A loose turn of wire would be cut by the rotor, which runs 0.15 mm from the stator's teeth. This part shuts one stator slot on the rotor's side.

Measured from the motor axis, along the slot's centre line:
- the slot's mouth is 4.2 mm wide; the lining's lips on both sides of it end at 37.25 mm, and the part bears on them from behind;
- there the lined slot is 10.1 mm wide, with corners of 0.55 mm radius;
- the coils begin at 37.65 mm at the slot's walls and slope out to 38.7 mm near its middle;
- between the two coils, on the centre line, stands a phase separator 0.5 mm thick; it is put in before this part and begins at 37.75 mm.

Other needs:
- the lining is 53 mm long, and wire must be held back over its whole length;
- it is put in from the slot's end once the coils are wound, then varnished;
- windings at up to 130 °C;
- twelve per motor, 4,800 a year.

At the strip's edges, 4.5 mm from the centre line, only 0.57 mm lies between the lining's lips and the coils, so the wedge is a flat strip of PET film 0.5 mm thick. Toward the middle the coils leave 1.4 mm, but the phase separator stands there, 0.5 mm behind the lips. A shaped wedge, thicker in the middle, would run into it.

Width does the holding. At 9 mm the strip overlaps the 4.2 mm mouth by 2.4 mm on each side, so it can't be pushed out toward the rotor. It also stays on the flat between the slot's rounded corners, which is about 9.3 mm wide; a wider strip would ride up on them and bow into the coils.

The length is 53 mm, the same as the lining, so that no turn can slip round an end. PET stands the 130 °C of the windings and takes the varnish that fixes it. As the outline is a rectangle, one simple cutting die makes it from sheet.

The model, in CadQuery:

```python
"""Outer wedge."""

import math
import cadquery as cq

SHEET = 0.5
MOTOR_SHEETS = 96
MOTOR_L = MOTOR_SHEETS * SHEET
OUTER_SLOT = dict(neck=9, shoe=37, yoke=44.5, mouth=4.2)  # width of a pole, the slot's two ends from the axis, its opening
LINER_T, STRIP_T = 0.25, 0.5  # film of the slot liners, and of the wedges and phase separators
LINER_OUT = 2.5  # the motor's liners stand so far out of the stack: the creepage from wire to steel
LINER_L = MOTOR_L + 2 * LINER_OUT
OUTER_WEDGE_W = 9


def slot_levels(slot):
    """Distances from the axis of the liner's lips, the wedge's back and the liner's floor."""
    way = math.copysign(1, slot["yoke"] - slot["shoe"])
    return slot["shoe"] + way * LINER_T, slot["shoe"] + way * (LINER_T + STRIP_T), slot["yoke"] - way * LINER_T


def slot_strip(start, end, width):
    return (
        cq.Workplane("XY")
        .center((start + end) / 2, 0)
        .rect(abs(end - start), width)
        .extrude(LINER_L)
    )


slot = OUTER_SLOT
width = OUTER_WEDGE_W

lips, back, _ = slot_levels(slot)

result = slot_strip(lips, back, width)
```
